Design the outer magnetic return path of a 12 V fuel-valve solenoid; 300,000 a year.

Datum: the solenoid housing's flange face, positive outward.
- Housing: 22.03 mm pilot, 2.2 mm long.
- Clamping ring: 25.8 mm bore, pushes at 1 with 6.7 kN. Whatever lies under it must pass a 29 mm thread bore.
- Coil: 20.2 mm diameter, between 2.7 and 16.
- Core: 10.4 mm diameter up to 17.8, then a 7 mm post that runs on outward.
- Terminals: two 1.5 mm pins at 7.6 mm radius, ±20°, leaving outward. Each has an O-ring of 1.2 mm cord.
- Plastic is moulded through the part from outside to fill the room round the coil, and forms a cap on the outer end that must stay on.
- The armature's section is 65 mm²; no section that carries the whole flux should have less steel.
- Temperature: up to about 175 °C.

A cup with its mouth on the housing closes the circuit round the coil. Its 22 mm bore presses on the pilot by 0.03 mm. The 25.6 mm outside just enters the ring and leaves a 1.8 mm wall with 135 mm² of steel.

The 2.5 mm floor starts at 18 mm, 0.2 mm above the core's shoulder, and its 7.2 mm hole clears the post by 0.1 mm a side. Four more holes pierce it: two of 3.5 mm for the pins, which squeeze their O-rings by 17%, and two of 3 mm where the plastic runs in and anchors the cap. At their radius the floor still has (47.8 - 13) × 2.5 = 87 mm². A 1 mm rim surrounds the cap's foot.

The ring clamps a 1 mm flange, 28.4 mm in diameter, at 60 MPa.

430 stainless is magnetic and resists rust. The cup is cold-headed, then turned, drilled and tumbled.

CAD program (CadQuery, mm):

```python
"""Yoke."""

from math import cos, radians, sin
import cadquery as cq

EDGE = 0.3
HOUSING_BORE = 28
YOKE_BORE = 22
YOKE_FLOOR = 18
YOKE_HOLE, YOKE_FLANGE, ANCHOR_D, ANCHOR_ANGLE = 7.2, 1, 3, 125
YOKE_D, YOKE_WALL, RIM_D, RIM_H = 25.6, 2.5, 21, 1
TERMINAL_R = 7.6
TERMINAL_ANGLE = 20
TERMINAL_HOLE = 3.5
YOKE_FACE = YOKE_FLOOR + YOKE_WALL
TERMINALS, ANCHORS = ([(TERMINAL_R * cos(radians(a)), k * TERMINAL_R * sin(radians(a))) for k in (-1, 1)]
                      for a in (TERMINAL_ANGLE, ANCHOR_ANGLE))

flange, rim = HOUSING_BORE + 0.4, YOKE_FACE + RIM_H
part = (  # the hex ring clamps its flange on the housing
    cq.Workplane("XZ")
    .polyline([
        (YOKE_BORE / 2 + EDGE, 0),
        (flange / 2, 0),
        (flange / 2, YOKE_FLANGE),
        (YOKE_D / 2, YOKE_FLANGE),
        (YOKE_D / 2, rim - 0.7),
        (YOKE_D / 2 - 0.7, rim),
        (RIM_D / 2 + EDGE, rim),
        (RIM_D / 2, rim - EDGE),
        (RIM_D / 2, YOKE_FACE),
        (YOKE_HOLE / 2, YOKE_FACE),
        (YOKE_HOLE / 2, YOKE_FLOOR),
        (YOKE_BORE / 2, YOKE_FLOOR),
        (YOKE_BORE / 2, EDGE),
    ])
    .close()
    .revolve(360, (0, 0, 0), (0, 1, 0))
)
part = (
    part.copyWorkplane(cq.Workplane("XY", origin=(0, 0, rim)))
    .pushPoints(TERMINALS)
    .hole(TERMINAL_HOLE)
    .pushPoints(ANCHORS)  # the cap's plastic runs in here
    .hole(ANCHOR_D)
)

result = part
```
